- Soft front of a slow robot: it meets a shin or wall first and passes the push to a switching strip.
- Glued over an aluminium bar 460 × 30 × 8 mm with the 4 mm strip on its front. Datum: the bar's middle, 199 mm above the floor.
- Two 20 mm posts hold the bar from behind at ±150 mm; 51 mm is free behind it.
- The front tyres' inner sides are 279 mm either side of the middle, and their outer sides 401 mm. Their fronts stand 43 mm behind the bar's back.
- The strip trips at 25 N. The robot then needs about 8 mm to stop from 0.2 m/s.
- Knocks, dust, splashes.
- 60 a year.

Stopping takes 8 mm, so I want well over twice that in front of the strip. On the bar's centre line the foam is 28 mm deep in the middle and about 21 mm at its thinnest, near ±200. How far this foam squashes before it goes hard must be tested.

It is a single moulded piece, 832 mm long, so the bar's ends are covered by some 15 mm. Its cross-sections are ellipses, with no edge along the front to catch a leg. Their widest line lies in the plane of the strip's face. The mould parts there, and both halves draw off freely.

The groove for bar and strip has 0.1 mm of play above and below at its floor, and opens by about 0.5 mm a side toward the back as draft. Behind the bar the foam wraps on past the metal edges. The open groove lets the posts through.

The length comes from the front tyres, which reach out to 401 mm from the middle. Over a 460 mm bar the foam would end at 246 mm and leave 155 mm a side bare, with the whole width of the tyre in it. There the tyre would hit a leg first and the strip would never trip. So the foam runs out to 416 mm, which makes the guard 15 mm wider than the tyres on each side.

It fits only a longer bar. I ask the bar's designer for bar and strip 800 mm long in place of 460 mm, with the same sections and the posts where they are. The bar's ends then stand 250 mm beyond the posts, and 25 N on the very end bends it back about 3 mm. There is room in front of the tyres: they stand 43 mm behind the bar's back, and the foam reaches at most 16 mm behind it, which leaves 27 mm.

The model, in CadQuery:

```python
"""Bumper foam."""

import cadquery as cq

RAIL_Z = 199
BAR = (800, 30, 8)  # it spans the front tyres, so that a leg ahead of one trips the strip first
EDGE_T = 4
FOAM_SEAT = BAR[2] + EDGE_T
FOAM = [(0, 28, 164, 236), (101, 26, 168, 234), (203, 21, 175, 228), (279, 23, 168, 232), (347, 27, 155, 240), (392, 26, 156, 242), (416, 20, 168, 232)]  # y, half depth, lowest and highest point above the floor


def foam_skin():
    """The guard's outside, about the bar's back: z forward, x down."""
    rows = [(-y, *rest) for y, *rest in FOAM[:0:-1]] + FOAM
    sections = []
    for y, half, low, high in rows:
        plane = cq.Plane(origin=(RAIL_Z - (low + high) / 2, y, FOAM_SEAT), xDir=(0, 0, 1), normal=(0, 1, 0))
        sections.append(cq.Workplane(plane).ellipse(half, (high - low) / 2).val())
    return cq.Workplane(obj=cq.Solid.makeLoft(sections))


def foam_slot():
    """The groove that takes the bar with its switching strip, drafted toward the back."""
    half = BAR[1] / 2 + 0.1
    return (
        cq.Workplane("XZ")
        .polyline([(-half, FOAM_SEAT), (half, FOAM_SEAT), (half + 1, -40), (-half - 1, -40)])
        .close()
        .extrude(BAR[0] / 2 + 0.5, both=True)
    )


result = foam_skin().cut(foam_slot())
```
